Design the inner end of a removable drone arm, for arms whose rotor turns clockwise. Stations run along the arm from the socket's mouth face, positive outward.

- Socket: mouth 48 mm wide down to -8, then a 34 mm bore, full size from -10 and free to -45.5.
- Two dowels stand in the bore at -13.5, their tips 15.3 mm from the axis: 4 mm on top, and 3 mm on the right, looking outward. They must guide the arm before the electrical contacts meet, 9.5 mm from home.
- A threaded collar pulls the arm home. Its inner shoulder starts at 47.6 mm diameter and bears at +3; an O-ring of 50 mm bore sits just inboard of it.
- Arm tube: carbon, 30 mm outside, starting at -30.
- Connector: 26 mm diameter, from -45 to -30, with a keyway at the bottom for a 2 mm peg at -34.
- A fairing ring of 32.8 mm bore starts at +4.
- Thrust of 71 N at +485.
- 120 a year; fitted by hand outdoors.

The joint must carry 71 x 0.485 = 34 N m and still slide by hand. I turn the plug from 6061, so that seat, flange and tube bore share one axis.

The seat is 33.94 mm in diameter and 45 mm long; about 34 mm of it bears in the socket's bore and takes the moment. A 50 x 3 mm flange meets the socket's face, and the collar pulls on its rim. Outside it a 32.5 mm tail, 18 mm long, lengthens the tube's bond to 51 mm. The tail alone would see about 38 MPa. A 3 mm cross pin backs up the glue.

Two slots run in from the nose, 4.1 mm wide on top and 3.3 mm on the right. They catch the dowels about 33 mm before home, long before the contacts meet. A flare of 2 mm to each side helps a hand that is slightly off. The slots' place also refuses a socket with its smaller dowel on the left.

The nose is bored 26 mm for the connector, with a hole for its 2 mm peg.

The part in FreeCAD (millimetres):

```python
"""Arm plug CW. z runs outward along the arm, with the socket's mouth face at z = 315; -x is up."""

import FreeCAD as App
import Part
from FreeCAD import Vector

GLUE = 0.1  # play of a bonded seat
LEAD_IN = 0.5
SOCKET_END = 315
SOCKET_SEAT_D = 34
PLUG_START, PLUG_END, PLUG_PLAY, PLUG_FLANGE_D, PLUG_FLANGE_T, PLUG_MOUTH_D, PLUG_TAIL_D = 270, 336, 0.06, 50, 3, 26, 32.5
KEY_AT = 301.5
MASTER_KEY_D = 4
HAND_KEY_D = 3
SLOT_FLOOR_R, SLOT_FLARE, SLOT_FLARE_L, MASTER_SLOT_W, HAND_SLOT_W = 14.5, 2, 5, MASTER_KEY_D + 0.1, HAND_KEY_D + 0.3
CROSS_PIN_D = 3
CROSS_PIN_AT = 330
PEG_D = 2
PEG_L = 6
PLUG_PEG_AT = 281
SPAR_D = 30
SPAR_START = 285


def rims(shape, *circles):
    """The round edges of the given (diameter, height)."""
    return [e for e in shape.Edges if isinstance(e.Curve, Part.Circle)
            and any(abs(2 * e.Curve.Radius - d) < 1e-3 and abs(e.Curve.Center.z - z) < 1e-3 for d, z in circles)]


def steps(*rows):
    """Corners of a turned outline, from rows of (diameter, from, to)."""
    return [Vector(d / 2, 0, z) for d, start, end in rows for z in (start, end)]


PLUG_D, PLUG_FLANGE_END = SOCKET_SEAT_D - PLUG_PLAY, SOCKET_END + PLUG_FLANGE_T
PLUG_CHAMFER = 1
DOWEL_TIGHT = 0.02

KEYS = [(180, MASTER_SLOT_W), (270, HAND_SLOT_W)]  # master, clockwise
SLOT_L = KEY_AT + 1 - PLUG_START


def key_slot(width):
    """Runs along z from the plug's nose, where it is flared."""
    side = [(PLUG_START, width / 2 + SLOT_FLARE), (PLUG_START + SLOT_FLARE_L, width / 2), (PLUG_START + SLOT_L, width / 2)]
    left = [Vector(SLOT_FLOOR_R, -y, z) for z, y in side]
    right = [Vector(SLOT_FLOOR_R, y, z) for z, y in side]
    tip = Vector(SLOT_FLOOR_R, 0, PLUG_START + SLOT_L + width / 2)
    outline = Part.Wire([
        Part.LineSegment(right[0], left[0]).toShape(),
        Part.LineSegment(left[0], left[1]).toShape(),
        Part.LineSegment(left[1], left[2]).toShape(),
        Part.Arc(left[2], tip, right[2]).toShape(),
        Part.LineSegment(right[2], right[1]).toShape(),
        Part.LineSegment(right[1], right[0]).toShape(),
    ])
    return Part.Face(outline).extrude(Vector(PLUG_D / 2, 0, 0))


def make_arm_plug():
    """For the arms whose rotors turn clockwise."""
    corners = steps((PLUG_D, PLUG_START, SOCKET_END), (PLUG_FLANGE_D, SOCKET_END, PLUG_FLANGE_END), (PLUG_TAIL_D, PLUG_FLANGE_END, PLUG_END),
                    (SPAR_D + GLUE, PLUG_END, SPAR_START), (PLUG_MOUTH_D, SPAR_START, PLUG_START))
    profile = Part.Face(Part.makePolygon(corners + corners[:1]))
    plug = profile.revolve(Vector(0, 0, 0), Vector(0, 0, 1), 360)
    plug = plug.makeChamfer(PLUG_CHAMFER, rims(plug, (PLUG_D, PLUG_START)))
    plug = plug.makeChamfer(LEAD_IN, rims(plug, (PLUG_FLANGE_D, PLUG_FLANGE_END), (PLUG_TAIL_D, PLUG_END), (SPAR_D + GLUE, PLUG_END), (PLUG_MOUTH_D, PLUG_START)))
    for angle, width in KEYS:
        plug = plug.cut(key_slot(width).rotated(Vector(0, 0, 0), Vector(0, 0, 1), angle))
    peg = Part.makeCylinder((PEG_D - DOWEL_TIGHT) / 2, PEG_L, Vector(PLUG_D / 2, 0, PLUG_PEG_AT), Vector(-1, 0, 0))
    cross_pin = Part.makeCylinder(CROSS_PIN_D / 2, PLUG_TAIL_D, Vector(0, -PLUG_TAIL_D / 2, CROSS_PIN_AT), Vector(0, 1, 0))
    return plug.cut(peg).cut(cross_pin)


result = make_arm_plug()
Part.show(result)
```
